Rear half of a toy robot's head, which holds the loudspeaker and closes the helmet round the neck. Datum: head centre on the seam plane; x sideways, y up, z forward.

**Requirements**
- Meet the front half at z 0. The helmet is 45.6 mm wide at y 0, without its ears, and runs from y -27 to 22.8.
- Seat a speaker 28 mm across and 5 mm deep, its rim at z -11.5 and its centre at y -2, and let its sound out to the rear.
- Turn with a neck hub whose 10.6 mm square key enters the base upright, one corner pointing to the rear.
- Join the front half's two bosses at (±6.5, 17.4) and its two 1.9 mm sockets at (±11, -24).
- Press a loose mask forward against the visor. The mask has four notches, 1.8 mm wide, outward from x ±14.2 at y -13 and 8.5. Their floors are at z 8.55.
- Survive drops. Build 100,000 a year.

Everything here can face the seam, so one ABS moulding, pulled straight, does the whole job with a 1.5 mm wall.

The speaker is glued into a ring of 28.3 mm bore; nothing else keeps it there in a drop. A solid ledge under the speaker's rim would make the ring 3 mm thick, twice the wall, and leave a sink mark on the back of the head. So the rim stands on eight ribs instead, and ribs and ring are no more than 0.9 mm thick where they meet the skin. Between the ribs only the glue seals the rim, so its bead must run all round, or sound leaks back into the head. Nineteen holes behind it, 2.2 mm wide before draft, give at least 72 mm² for the sound and are too small for a finger.

Four fins, 1.6 mm thick, reach 8.5 mm past the seam into the mask's notches, so closing the helmet traps the mask and it needs no screws of its own. Flat tips there would stop 0.05 mm short of the notch floors. The visor has 0.08 mm of play in front and 0.08 mm behind, so the mask could shift 0.21 mm in all, and rattle. Flat tips 0.25 mm longer would press it by only 0.04 mm, less than mouldings vary. So each tip carries an edge, 0.3 mm wide, that rises 0.35 mm further, to z 8.85. It takes up the 0.21 mm and has 0.14 mm left to crush as the helmet is pressed shut. If the first mouldings show a wider gap, deepen the mould at these edges.

At the base, a V-shaped half socket takes the hub's square key on its corner. That shape draws from the mould and carries the turning load on flat faces.

Two screws from the rear close the top. Two 1.9 mm pins locate the jaw. Half of each round ear is moulded on.

The model, in CadQuery:

```python
"""Helmet back."""

import math
import cadquery as cq

WALL = 1.5
DRAFT = 0.7
PASS_D = 2.5
SINK_D = 4.7
WELL_D = 6.9
SEAT = 1.5
NECK_KEY = 10.6
HELMET = [(-28.5, 12, 17, 11.5, 2.2), (-24, 16.2, 21.6, 15, 2.25), (-18, 19.2, 23.6, 18.2, 2.25), (-9, 21.8, 24.8, 21, 2.2), (0, 22.8, 25, 22, 2.1)]
HELMET_TOP, HELMET_BASE = 22.8, -27
EAR_HEIGHT, EAR_D, EAR_OUT, EAR_CROWN = -2, 17, 25.8, 3.2
FACE_RIM = 7
FACE_FINS, FIN_THICK = (-13, 8.5), 1.6  # heights of the two pairs of fins behind the face
HELMET_SCREW, JAW_PIN = (6.5, 17.4), (11, -24)
SPEAKER_AT, SPEAKER_D = (0, -2, -11.5), 28
SLOPE = math.tan(math.radians(DRAFT))


def polar(radius, angle, centre=(0, 0)):
    return centre[0] + radius * math.cos(math.radians(angle)), centre[1] + radius * math.sin(math.radians(angle))


def rib(x0, x1, y0, y1, z0, z1, draft=DRAFT):
    """The oblong at its free end z0, widening by the draft toward its root z1."""
    grow = 2 * (z0 - z1) * math.tan(math.radians(draft))
    return (
        cq.Workplane("XY", origin=((x0 + x1) / 2, (y0 + y1) / 2, z1))
        .rect(x1 - x0 + grow, y1 - y0 + grow)
        .extrude(z0 - z1, taper=draft)
    )


def peg(at, d, z0, z1):
    """A round pin or core pin of diameter d at z0. It widens by the draft down to z1."""
    length = z0 - z1
    cone = cq.Solid.makeCone(d / 2, d / 2 + length * SLOPE, length, cq.Vector(*at, z0), cq.Vector(0, 0, -1))
    return cq.Workplane(obj=cone)


def turned(profile, at=(0, 0)):
    """A profile of (radius, z) revolved about z."""
    return cq.Workplane("XZ").polyline(profile).close().revolve(360, (0, 0, 0), (0, 1, 0)).translate((*at, 0))


def sink(at):
    """The counterbore and the hole that a screw passes, below the joint."""
    r, far = SINK_D / 2, 40
    return turned([(0, 0), (PASS_D / 2, 0), (PASS_D / 2, -SEAT), (r, -SEAT), (r + far * SLOPE, -far), (0, -far)], at)


def section(x, y0, y1, high, n, base, slope):
    """Half a superellipse across x, from y0 to y1, standing on z = base; it leans in by the draft."""
    y, half, rise = (y0 + y1) / 2, (y1 - y0) / 2, high - base
    lean = min(slope * abs(rise), 0.6 * half)
    turns = [k * math.pi / 400 for k in range(401)]
    ups = [abs(math.sin(t)) ** (2 / n) if 0 < k < 400 else 0 for k, t in enumerate(turns)]
    fine = [
        cq.Vector(x, y + (half - lean * u) * math.copysign(abs(math.cos(t)) ** (2 / n), math.cos(t)), base + rise * u)
        for t, u in zip(turns, ups)
    ]
    run = [0.0]
    for a, b in zip(fine, fine[1:]):
        run.append(run[-1] + (b - a).Length)
    points = [fine[0]]
    for k in range(1, 12):
        s = run[-1] * k / 12
        i = sum(length <= s for length in run) - 1
        points.append(fine[i] + (fine[i + 1] - fine[i]) * ((s - run[i]) / (run[i + 1] - run[i])))
    points.append(fine[-1])
    ways = [cq.Vector(0, -lean, way * rise).normalized() * (run[-1] / 12) for way in (1, -1)]
    arch = cq.Edge.makeSpline(points, tangents=ways, parameters=[float(k) for k in range(13)], scale=False)
    return cq.Wire.assembleEdges([arch, cq.Edge.makeLine(cq.Vector(x, y0, base), cq.Vector(x, y1, base))])


def even(rows, count):
    """Rows at even steps, on curves that pass through the given ones and never overshoot them."""
    steps = [math.hypot(b[0] - a[0], max(abs(v - u) for u, v in zip(a[1:4], b[1:4]))) for a, b in zip(rows, rows[1:])]
    rates = [[(v - u) / h for u, v in zip(a, b)] for a, b, h in zip(rows, rows[1:], steps)]
    slopes = [rates[0], *([2 * p * q / (p + q) if p * q > 0 else 0 for p, q in zip(a, b)] for a, b in zip(rates, rates[1:])), rates[-1]]
    out = []
    for i in range(count):
        s, k = i * sum(steps) / (count - 1), 0
        while k < len(steps) - 1 and s > steps[k]:
            s, k = s - steps[k], k + 1
        t, h = s / steps[k], steps[k]
        out.append([(1 + 2 * t) * (1 - t) ** 2 * a + t * (1 - t) ** 2 * h * p + t * t * (3 - 2 * t) * b + t * t * (t - 1) * h * q
                    for a, b, p, q in zip(rows[k], rows[k + 1], slopes[k], slopes[k + 1])])
    return out


def sculpted(rows, way, wall, dome, count):
    """A half body lofted along x through rows (x, y0, y1, height, fullness), on the +z or -z side; with wall, the room inside.
    dome: (x of its tip, fullness there, its own fullness across and in height) closes the last row."""
    laid = []
    for k, (x, y0, y1, high, n) in enumerate(rows):
        a, b = rows[max(k - 1, 0)], rows[min(k + 1, len(rows) - 1)]
        thick = [wall * math.hypot(1, (b[i] - a[i]) / (b[0] - a[0])) for i in (1, 2, 3)]
        laid.append((x, y0 + thick[0], y1 - thick[1], high - thick[2], n))
    (x, y0, y1, high, n), (tip, last, across, up) = laid[-1], dome
    for t in (0.15, 0.3, 0.45, 0.6, 0.72, 0.82, 0.9, 0.95, 0.98, 0.995, 0.9992):
        f, g = ((1 - t**power) ** (1 / power) for power in (across, up))
        if f > 0.09:
            laid.append((x + (tip - wall - x) * t, y0 * f, y1 * f, high * g, n + (last - n) * t))
    laid = even(laid, count)
    near = [(laid[max(k - 1, 0)], laid[min(k + 1, count - 1)]) for k in range(count)]
    steep = [min(math.hypot(1, (b[2] - a[2]) / (b[0] - a[0])), 3) for a, b in near]
    return cq.Solid.makeLoft([
        section(x, y0, y1, way * high, n, -way * 0.3 * bool(wall), 0.026 * s)
        for (x, y0, y1, high, n), s in zip(laid, steep)
    ])


def stem(d, length, at):
    """An upright pin with a bevelled tip."""
    return turned([(0, -0.2), (d / 2, -0.2), (d / 2, length - 0.4), (d / 2 - 0.35, length), (0, length)], at)


def helmet_body(way, wall=0.0):
    rows = [(y, -half, half, front if way > 0 else back, n) for y, half, front, back, n in HELMET]
    body = cq.Workplane(obj=sculpted(rows, way, wall, (HELMET_TOP, 2, 2, 2), 16)).rotate((0, 0, 0), (0, 0, 1), 90)
    past = 1 if wall else 0
    inset = min(wall, WALL) - past * SLOPE
    tub = (
        cq.Workplane("XY", origin=(0, (HELMET_BASE + 40) / 2, -way * (0.5 + past)))
        .rect(80 - 2 * inset, 40 - HELMET_BASE - 2 * inset)
        .extrude(way * 32, taper=DRAFT)
    )
    return body.intersect(tub)


def ears(wall=0.0):
    r, x = EAR_D / 2 - wall, EAR_OUT - wall
    past = 4 if wall else 0
    return (
        cq.Workplane("XY")
        .moveTo(x, 0)
        .threePointArc((x - EAR_CROWN * 0.25, r * 0.54), (x - EAR_CROWN, r))
        .lineTo(17, r + 1)
        .lineTo(17, 0)
        .close()
        .revolve(180 + 2 * past, (0, 0, 0), (-1, 0, 0))
        .rotate((0, 0, 0), (1, 0, 0), past)
        .translate((0, EAR_HEIGHT, 0))
        .mirror("YZ", union=True)
    )


def mirrored(at):
    return [at, (-at[0], at[1])]


def neck_key():
    """The square key of the neck, along y and standing on a corner."""
    return (
        cq.Workplane("XZ", origin=(0, HELMET_BASE - 1, 0))
        .polygon(4, (NECK_KEY + 0.15) * math.sqrt(2))
        .extrude(-(WALL + 1.6))
    )


def grille():
    """Sound holes in the back of the helmet."""
    spots = [SPEAKER_AT[:2]] + [polar(r, 360 * k / n, SPEAKER_AT[:2]) for r, n in ((4, 6), (8, 12)) for k in range(n)]
    return [peg(at, 2.2, -16, -25) for at in spots]


def make_helmet_back():
    at, z = SPEAKER_AT[:2], SPEAKER_AT[2]
    limit = helmet_body(-1, 0.7)

    shell = helmet_body(-1).union(ears())
    shell = shell.cut(helmet_body(-1, WALL)).cut(ears(WALL)).cut(neck_key())
    for pin in mirrored(JAW_PIN):
        shell = shell.union(peg(pin, 4, 0, -20).intersect(limit))
    for screw in mirrored(HELMET_SCREW):
        shell = shell.union(peg(screw, WELL_D, 0, -20).intersect(limit)).cut(sink(screw))
    for pin in mirrored(JAW_PIN):
        shell = shell.union(stem(1.9, 3, pin))

    r = SPEAKER_D / 2
    ring = turned([(r + 0.15, z + 1.6), (r + 0.85, z + 1.6), (r + 1.02, -24), (r - 0.02, -24)], at)
    shell = shell.union(ring.intersect(limit))  # ring round the speaker
    for k in range(8):  # carry its rim, too thin to sink the skin
        rest = rib(r - 1.7, r + 0.4, -0.37, 0.37, z, -24).rotate((0, 0, 0), (0, 0, 1), 45 * k).translate((*at, 0))
        shell = shell.union(rest.intersect(limit))
    for hole in grille():
        shell = shell.cut(hole)

    above = cq.Workplane("XY").box(100, 100, 10, centered=(True, True, False))
    room = limit.cut(above).union(helmet_body(1, WALL + 0.2))
    half = FIN_THICK / 2
    for s in (1, -1):
        for y in FACE_FINS:
            # trap the mask behind the visor
            key = rib(*sorted((s * 14.2, s * 20)), y - half, y + half, FACE_RIM + 1.5, -20)
            shell = shell.union(key.intersect(room))
            # edges that crush, and press it forward
            edge = rib(*sorted((s * 14.6, s * 17)), y - 0.15, y + 0.15, FACE_RIM + 1.85, FACE_RIM + 1.4, math.degrees(math.atan(0.5)))
            shell = shell.union(edge)
    return shell


result = make_helmet_back()
```
